Please design the deck that carries the battery under a small camera drone. Positions are from the craft's centre, x sideways and y rearward.

It hangs from four 3.5 mm standoffs, tapped M2, at (±21.5, ±15.3). The pack is 36 mm wide, 62 long and weighs 84 g; it lies below, centred at y 10. A strap 15 mm wide and 1 mm thick, centred at y 2, passes over the deck and round the pack. In a hard climb the pack pulls with 6 N.

On top, a radio receiver of 11 x 10 mm is taped down at y 25. Further back, a printed saddle holds the power socket, which starts at y 44. Two 2 mm thread-forming screws at (±8.2, 47.3) come up into it from below.

The deck comes off for every motor repair. Keep it as light as you can. 300 a year.

The load is small and everything bolts or tapes to a plane, so this is a routed plate of 2 mm phenolic laminate.

The strap goes through two slots of 2.3 x 21 mm that start 22.5 mm from the centre, 4.5 mm outside the pack. The extra length lets the strap shift fore and aft. Each side takes 3 N between screws 30.6 mm apart: 23 N mm. The strap bears only on the 3 mm of plate between slot and window, which makes about 11.5 MPa; the laminate stands some 100 in bending.

Triangular windows take out the middle and leave diagonal ribs about 3 mm wide. The area under the receiver stays solid for its tape.

A narrow tail runs back to y 50.5 and widens to 22 mm round the saddle's screws; a window lightens its neck. The tightest inside radius, 1.15 mm at the strap slots' ends, suits a 1.5 mm cutter. Four screws free the deck from the standoffs, and two free the saddle.

CAD program (FreeCAD, mm):

```python
"""Battery plate."""

import math
import FreeCAD as App
import Part
from FreeCAD import Vector

QUARTERS = [(1, 1), (-1, 1), (-1, -1), (1, -1)]  # rear left, rear right, front right, front left
M2_CLEAR = 2.2
TRAY_T = 2
CAGE_X, CAGE_Y = 21.5, 15.3
TRAY_EDGE = [(11, 50.5, 2.8), (11, 44.5, 3), (8.5, 41, 5), (8.5, 26, 8), (14, 20, 5), (24, 19, 2.5), (25, 14.6, 1.5), (27, 12.5, 2), (27, -12.5, 2),
             (25, -14.6, 1.5), (24, -19.3, 2.5), (17, -17.5, 3), (5, -20.8, 8)]  # battery plate
TRAY_WINDOWS = [[(18.5, -12.5, 2), (2.8, -17.6, 2), (2.4, -0.3, 2)], [(18.5, 12.5, 2), (2.8, 17.6, 2), (2.4, 0.3, 2)],
                [(19.5, 9.5, 1.5), (19.5, -9.5, 1.5), (7, 0, 1.5)]]  # inner parts
STRAP_X, STRAP_SLOT = 22.5, (2.3, 21)
TAIL_WINDOW = [(4.5, 42.5, 2), (2.5, 31.5, 2)]
SADDLE_SCREW = (8.2, 3.3)
XT30_Y = 44


def flipped(corners, sx, sy):
    return [(sx * x, sy * y, *rest) for x, y, *rest in corners]


def both_sides(corners):
    return corners + flipped(corners, -1, 1)[::-1]


def outline(corners):
    """A face bounded by straight lines and corner arcs."""
    ends, edges = [], []
    for k, (x, y, r) in enumerate(corners):
        p = Vector(x, y, 0)
        a, b = ((Vector(*corners[j][:2], 0) - p).normalize() for j in (k - 1, (k + 1) % len(corners)))
        half = math.acos(a.dot(b)) / 2
        ends.append((p + a * (r / math.tan(half)), p + (a + b).normalize() * (r / math.sin(half) - r), p + b * (r / math.tan(half))))
    for k, (start, middle, end) in enumerate(ends):
        edges.append(Part.Arc(start, middle, end).toShape())
        edges.append(Part.LineSegment(end, ends[(k + 1) % len(ends)][0]).toShape())
    return Part.Face(Part.Wire(edges))


def slot(x, width, length):
    """A face with round ends, long in y and centred on (x, 0)."""
    r = width / 2
    y = length / 2 - r
    return Part.Face(Part.Wire([
        Part.LineSegment(Vector(x + r, -y, 0), Vector(x + r, y, 0)).toShape(),
        Part.Arc(Vector(x + r, y, 0), Vector(x, y + r, 0), Vector(x - r, y, 0)).toShape(),
        Part.LineSegment(Vector(x - r, y, 0), Vector(x - r, -y, 0)).toShape(),
        Part.Arc(Vector(x - r, -y, 0), Vector(x, -y - r, 0), Vector(x + r, -y, 0)).toShape(),
    ]))


def all_quarters(points):
    return [p for sx, sy in QUARTERS for p in flipped(points, sx, sy)]


CAGE_SCREWS = all_quarters([(CAGE_X, CAGE_Y)])
SADDLE_SCREWS = both_sides([(SADDLE_SCREW[0], XT30_Y + SADDLE_SCREW[1])])

plate = outline(both_sides(TRAY_EDGE)).extrude(Vector(0, 0, TRAY_T))

openings = []
for sx in (1, -1):
    for window in TRAY_WINDOWS:
        openings.append(outline(flipped(window, sx, 1)))
    openings.append(slot(sx * (STRAP_X + STRAP_SLOT[0] / 2), *STRAP_SLOT))
openings.append(outline(both_sides(TAIL_WINDOW)))

cutters = [face.extrude(Vector(0, 0, TRAY_T)) for face in openings]
for x, y in CAGE_SCREWS + SADDLE_SCREWS:
    cutters.append(Part.makeCylinder(M2_CLEAR / 2, TRAY_T, Vector(x, y, 0)))

result = plate.cut(cutters)
Part.show(result)
```
